- A lid over the opening through which optical filters are changed in a bench instrument. It comes off by hand, without tools.
- Datum: the middle of the instrument at its case seam; x right, y back, z up.
- The case roof is flat at z = 205 up to x = 322. It then rolls over with a 76 mm outside radius into the right end wall, which leans 6 degrees and meets the seam at x = 412.
- The opening runs from x = 292 to 368 and 110 mm to each side of the middle, so it reaches into the curve.
- The case has holes for small magnets, 5 mm across and 3 mm high, that stick to the lid's inside: 5.5 mm at x = 297, y = ±120, and 10 mm in the end wall at z = 70, y = ±100.
- A display housing ends at x = 282.
- 25 a year; fingerprints and wiping.

Since the opening runs into a curve, a flat lid can't close it. This one follows the case over the shoulder and down the end wall.

I laser-cut a blank of 280 x about 236 mm from 3 mm blue acrylic and bend it hot over a form with the case's own 76 mm radius. It bends in one direction only, so no pressing tool is needed.

The upper edge lies at x = 285. That leaves 3 mm to the display housing and laps the opening by 7 mm. To front and rear the lap is 30 mm, which gives the roof magnets their place at y = ±120. The skirt ends at z = 52, 18 mm below the middles of the end wall's holes.

The lid has no holes, since the magnets are glued inside and also locate it. The wider holes in the end wall let it rise off the roof's holes before it is drawn away to the right. For that, their magnets are glued 2 mm below the holes' middles: they can then rise 4.5 mm, and the roof's magnets need 3 mm to come free. In the middle they would have only 2.5 mm.

CAD program (FreeCAD, mm):

```python
"""Filter lid."""

import math

import FreeCAD as App
import Part
from FreeCAD import Vector

BIO_L = 824
HOOD_H = 205
HOOD_LEAN, HOOD_ROUND = (4, 6, 5), (36, 76, 30)  # left end, right end, front and back
SIDE_LID_W, SIDE_LID_X, SIDE_LID_Z, SIDE_LID_T = 280, 285, 52, 3


def hood_points(inset=0):
    """Points along the right end of the hood, from the lid's foot over the round to its edge on the top."""
    lean = math.radians(HOOD_LEAN[1])
    radius = HOOD_ROUND[1] - inset
    top = HOOD_H - inset
    y = -SIDE_LID_W / 2

    def side(z):
        return BIO_L / 2 - inset / math.cos(lean) - z * math.tan(lean)

    centre = Vector(side(top - radius) - radius / math.cos(lean), y, top - radius)

    def on_round(angle):
        return centre + Vector(radius * math.cos(angle), 0, radius * math.sin(angle))

    return [
        Vector(side(SIDE_LID_Z), y, SIDE_LID_Z),
        on_round(lean),
        on_round((lean + math.pi / 2) / 2),
        Vector(centre.x, y, top),
        Vector(SIDE_LID_X, y, top),
    ]


def overlay(thickness):
    """Sheet that is bent hot to lie on the hood."""
    outer = hood_points(-thickness)
    inner = hood_points()
    profile = Part.Wire([
        Part.LineSegment(outer[0], outer[1]).toShape(),
        Part.Arc(outer[1], outer[2], outer[3]).toShape(),
        Part.LineSegment(outer[3], outer[4]).toShape(),
        Part.LineSegment(outer[4], inner[4]).toShape(),
        Part.LineSegment(inner[4], inner[3]).toShape(),
        Part.Arc(inner[3], inner[2], inner[1]).toShape(),
        Part.LineSegment(inner[1], inner[0]).toShape(),
        Part.LineSegment(inner[0], outer[0]).toShape(),
    ])
    return Part.Face(profile).extrude(Vector(0, SIDE_LID_W, 0))


def make_filter_lid():
    return overlay(SIDE_LID_T)


result = make_filter_lid()
Part.show(result)
```
